Each chest has two small cupboard doors, one hinged left and one hinged right, so 4,000 a year. Please design the board; 2 mm solid bands will go round its edges.

The opening is 207 mm wide and 348 mm high, and the banded door closes inside it, flush, with 2 mm of gap. Measure from the hinge edge of the opening and from mid-height.

- Two bought hinge cups, 35 mm across and 11.5 mm deep, are centred at 25.5 mm, 112 mm above and below. Each has two 3.5 × 15 screws at 31.5 mm, 24 mm above and below its centre.
- A magnetic catch has its face 20 mm behind the case front. The 2 mm strike on the door is centred at 194 mm, at mid-height, with one such screw.
- A knob takes an M4 screw from behind.

Opening takes about 17 N at the knob. The door must stay flat in heated rooms.

Flatness rules out a solid board, which could cup in dry air. I use oak-veneered plywood, and the bands hide its core. With 2 mm of gap and 2 mm of band on every edge, the board is 199 × 340 mm.

The catch sets the thickness: its face is 20 mm back and the strike takes 2 mm, so the door is 18 mm. A 12 mm bore for the cups then leaves 6 mm of wood in front. Beside each cup only 4 mm of plywood remains before the band, which is the board's weakest place.

The hinges lie evenly about mid-height and the strike lies on it, so the same board serves both sides when turned end for end. The knob's 4.5 mm hole is 172 mm from the hinge edge and 10 mm off mid-height. All holes can be bored from behind in the set-up that trims the outline. Screw pilots are 14 mm deep and stop 4 mm short of the face.

The part in CadQuery (millimetres):

```python
"""Door."""

import cadquery as cq

WIDTH = 900
HEIGHT = 820
RISE = 70  # floor to case
BOARD = 18  # case and doors are oak-veneered plywood, the drawers' fronts solid oak
SPAN_Z = HEIGHT - RISE - BOARD
COLUMN, ROW = WIDTH / 4, SPAN_Z / 4
OPEN_W, OPEN_H = COLUMN - BOARD, ROW - BOARD
BAND = 2  # oak band round the doors and on the sides' upper ends
GAP = 2  # round each front
SPARE = 1
PITCH = 32  # System 32 boring
FITTING_SCREW_PILOT = 2.5
SCREW_IN = 13  # a screw's length in a board's face
FRONT_H = OPEN_H - 2 * GAP
DOOR_W, DOOR_H = OPEN_W - 2 * GAP, ROW + FRONT_H
DOOR_KNOB_X, DOOR_KNOB_Z = OPEN_W - 35, 10
HINGE_Z = (-3.5 * PITCH, 3.5 * PITCH)
CUP_D, CUP_DEPTH, CUP_X = 35, 12, GAP + 23.5  # bore of the 35 mm concealed hinge
CUP_HOLES = [(CUP_X + 6, -24), (CUP_X + 6, 24)]  # its 48/6 screw pattern
STRIKE_X = OPEN_W - 13
M4_CLEAR = 4.5

pilots = [(x, z + ear) for z in HINGE_Z for x, ear in CUP_HOLES] + [(STRIKE_X, 0)]

door = (
    cq.Workplane("XZ", origin=(0, BOARD, 0))
    .moveTo(OPEN_W / 2, 0)
    .rect(DOOR_W - 2 * BAND, DOOR_H - 2 * BAND)
    .extrude(BOARD)
    .pushPoints([(DOOR_KNOB_X, DOOR_KNOB_Z)])
    .circle(M4_CLEAR / 2)
    .cutBlind(BOARD)
    .pushPoints([(CUP_X, z) for z in HINGE_Z])
    .circle(CUP_D / 2)
    .cutBlind(CUP_DEPTH)
    .pushPoints(pilots)
    .circle(FITTING_SCREW_PILOT / 2)
    .cutBlind(SCREW_IN + SPARE)
)

result = door
```
